Needed: the front cover of a bench instrument, 150 a year. It keeps dust off the works inside and swings up and back by hand. The works' own foam and felt keep out the light, as the cover's right side stays open. Datum: x from the left face, y back from the front plane, z up from the bench (mm).

- Hinge axis y 252.25, z 385. Its leaf lies on plane y 250; screws at z 394, x 77, 167, 257, 347.
- Opened 180 degrees, it rests on a flat roof at z 281.
- Closed, it rests on a pan's rim at z 63, whose front is at y -12 right of x 124. The pan's left side is at x 9.5.
- A fixed housing closes the back: its front is at y 246 up to the roof, and above that a bulkhead fills x 5 to 431, y 246 to 250, up to z 383, and from z 369 it comes forward to y 238. On the right the housing starts at x 437.5.
- Encloses works from x 8.5 to 416 and y 7 up to z 484; below z 400 they reach x 429. Their front steps back to y 13 above z 166 and to y 24 above z 415, then leans back from z 437 to y 52 at z 482, clear of the swinging cover.
- On the right, doors and trays come out between y 48 and 162, up to z 296.
- Carries a sprung latch, 110 wide and 9 deep, behind the handle at x 234.
- Carries a key panel, 122 x 58 x 2, at x 350, z 449, and its board 11 behind the front plane, with screws at ±55, ±23.
- Wiped with 70% ethanol.

The hinge and the roof fix the height: a top at 2 x 385 - 281 = 489 lies flat on the roof when the cover is open.

It is cast in polyurethane with 4 mm walls and painted, since 150 a year won't pay for a steel mould. The main body is 421 mm wide. Below z 417 a raised field reaches x 436, which leaves 3 mm beside the works, and y -12, which makes room for the latch in front of them.

The right side is cut away from y 30 to 180 and up to z 300 for the doors and trays. Four ribs thicken the rear wall to 12 mm at the hinge's screws.

A handle 120 mm wide stands 12 mm out, with a 98 mm opening for the fingers. Behind it are two guide bosses and two spring seats for the latch. The key panel lies flush in a 2 mm recess, and ribs carry its board.

CAD program (build123d, mm):

```python
"""Cover."""

from build123d import *

CUT = Mode.SUBTRACT
X, Y, Z = (1, 0, 0), (0, 1, 0), (0, 0, 1)
WALL, ROUND = 4, 6
WIDTH = 580
TOP = 489
PAN_Z = 52
SEAM_Z = 63
PAN_X = 9.5
COVER_W, COVER_D, GAP = 421, 250, 0.8
FIELD_X, FIELD_Y, FIELD_Z = (124, 436), -12, 417  # the cover's raised field
HANDLE_X, HANDLE_W, HANDLE_OUT, HANDLE_Z, GRIP_W, GRIP_Z = 234, 120, 12, 105, 98, 86
PANEL_X, PANEL_Z, PANEL_W, PANEL_H = 350, 449, 122, 58
PANEL_BOARD_Y = 11
PANEL_HOLES = [(x, z) for x in (-55, 55) for z in (-23, 23)]
DOOR_BAY_Y, DOOR_BAY_Z = (30, 180), 300  # opening in the cover's right side
HINGE_Z = 385
HINGE_X = 212
HINGE_HOLES, HINGE_LAND = {-1: (-180, -90, 0, 90, 180), 1: (-135, -45, 45, 135)}, 9
REAR_Z = 2 * HINGE_Z - TOP  # the open cover lies upside down on the rear housing
LATCH_Y = FIELD_Y + WALL + 0.3
LATCH_SPRING = 20
LATCH_PINS, LATCH_PIN_Z, LATCH_TOP = (-36, 36), 97, 108


def sketch_plane(axis, at):
    return {X: Plane.YZ.offset(at), Y: Plane.XZ.offset(-at), Z: Plane.XY.offset(at)}[axis]


def prism(axis, a, b, outline, mode=Mode.ADD):
    """Extrudes an outline of (u, v) or (u, v, corner radius) from a to b. Along X it lies in y, z; along Y in x, z."""
    with BuildSketch(sketch_plane(axis, a)) as face:
        Polygon(*[p[:2] for p in outline], align=None)
        for u, v, r in (p for p in outline if len(p) == 3 and p[2]):
            fillet(face.vertices().sort_by_distance((u, v, 0))[0], r)
    extrude(face.sketch, b - a, dir=axis, mode=mode)


def slabs(axis, a, b, places, w, h, r=0, mode=Mode.ADD):
    """Extrudes a rectangle at each place."""
    with BuildSketch(sketch_plane(axis, a)) as face:
        with Locations(*places):
            RectangleRounded(w, h, r) if r else Rectangle(w, h)
    extrude(face.sketch, b - a, dir=axis, mode=mode)


def rounds(axis, a, b, places, d, mode=Mode.ADD):
    """Extrudes a circle at each place."""
    with BuildSketch(sketch_plane(axis, a)) as face:
        with Locations(*places):
            Circle(d / 2)
    extrude(face.sketch, b - a, dir=axis, mode=mode)


def holes(axis, a, b, places, d):
    rounds(axis, a, b, places, d, CUT)


def block(x, y, z, mode=Mode.ADD, r=0):
    """A box between limits; r rounds its upright and top edges."""
    box = Solid.make_box(x[1] - x[0], y[1] - y[0], z[1] - z[0], Plane((x[0], y[0], z[0])))
    add(box.fillet(r, box.edges().sort_by(Axis.Z)[4:]) if r else box, mode=mode)


def around(centre, offsets):
    return [(centre[0] + a, centre[1] + b) for a, b in offsets]


w, inside, hem, leaf = WALL, FIELD_Y + WALL, SEAM_Z + GAP, HINGE_Z + 2
x0, x1, g0, g1 = (HANDLE_X + k / 2 for k in (-HANDLE_W, HANDLE_W, -GRIP_W, GRIP_W))
bosses = around((PANEL_X, PANEL_Z), PANEL_HOLES)
pins = [(HANDLE_X + x, LATCH_PIN_Z) for x in LATCH_PINS]
with BuildPart() as handle:
    prism(Y, FIELD_Y - HANDLE_OUT, FIELD_Y, [(x0, SEAM_Z), (x1, SEAM_Z), (x1, HANDLE_Z, 9), (x0, HANDLE_Z, 9)])
    fillet(handle.faces().sort_by(Axis.Y)[0].edges().sort_by(Axis.Z)[1:], 3)
with BuildPart() as cover:
    block((0, COVER_W), (0, COVER_D), (PAN_Z, TOP), r=ROUND)
    block(FIELD_X, (FIELD_Y, COVER_D), (PAN_Z, FIELD_Z), r=ROUND)
    block((w, COVER_W - w), (w, COVER_D - w), (PAN_Z, TOP - w), CUT, 2)
    block((FIELD_X[0] + w, FIELD_X[1] - w), (inside, COVER_D - w), (PAN_Z, FIELD_Z - w), CUT, 2)
    block((PAN_X - GAP, WIDTH), (FIELD_Y, COVER_D), (PAN_Z, hem), CUT)  # the left side reaches down past the pan
    block((0, WIDTH), (COVER_D - w - GAP, COVER_D), (PAN_Z, REAR_Z + GAP), CUT)
    block((w, FIELD_X[1] - w), (COVER_D - 10, COVER_D), (PAN_Z, leaf), CUT)
    slabs(Z, leaf, TOP - w, [(HINGE_X + x, COVER_D - 8) for x in HINGE_HOLES[1]], 8, 8)  # ribs for the hinge's screws
    holes(Y, COVER_D - 10, COVER_D, [(HINGE_X + x, HINGE_Z + HINGE_LAND) for x in HINGE_HOLES[1]], 2.4)
    prism(X, FIELD_X[1] - w, FIELD_X[1], [(DOOR_BAY_Y[0], PAN_Z), (DOOR_BAY_Y[1], PAN_Z), (DOOR_BAY_Y[1], DOOR_BAY_Z, 6), (DOOR_BAY_Y[0], DOOR_BAY_Z, 6)], CUT)
    # Handle, which rests on the pan's rim; guides and spring seats of the latch
    add(handle.part)
    block((x0, x1), (FIELD_Y, inside), (SEAM_Z, hem))
    prism(Y, FIELD_Y - HANDLE_OUT, inside, [(g0, SEAM_Z), (g1, SEAM_Z), (g1, GRIP_Z, 1), (g0, GRIP_Z, 1)], CUT)
    rounds(Y, inside, LATCH_Y + 4.3, pins, 7)
    holes(Y, LATCH_Y - 8, LATCH_Y + 4.3, pins, 2.4)
    seat = LATCH_TOP + LATCH_SPRING
    slabs(Z, seat, FIELD_Z - w, [(x, inside + 5) for x, _ in pins], 7.4, 10)
    rounds(Z, seat - 2, seat, [(x, LATCH_Y + 4.5) for x, _ in pins], 4.4)
    # Recess for the key panel, ribs for its board
    slabs(Y, 0, 2, [(PANEL_X, PANEL_Z)], PANEL_W + 0.6, PANEL_H + 0.6, 1.5, CUT)
    slabs(Y, 0, w, [(PANEL_X, PANEL_Z)], PANEL_W - 21, PANEL_H - 10, 2, CUT)
    slabs(Z, bosses[0][1] - 4, TOP - w, [(x, (w + PANEL_BOARD_Y) / 2) for x, _ in bosses[::2]], 8, PANEL_BOARD_Y - w)
    holes(Y, 2, PANEL_BOARD_Y, bosses, 2.4)

result = cover.part
```
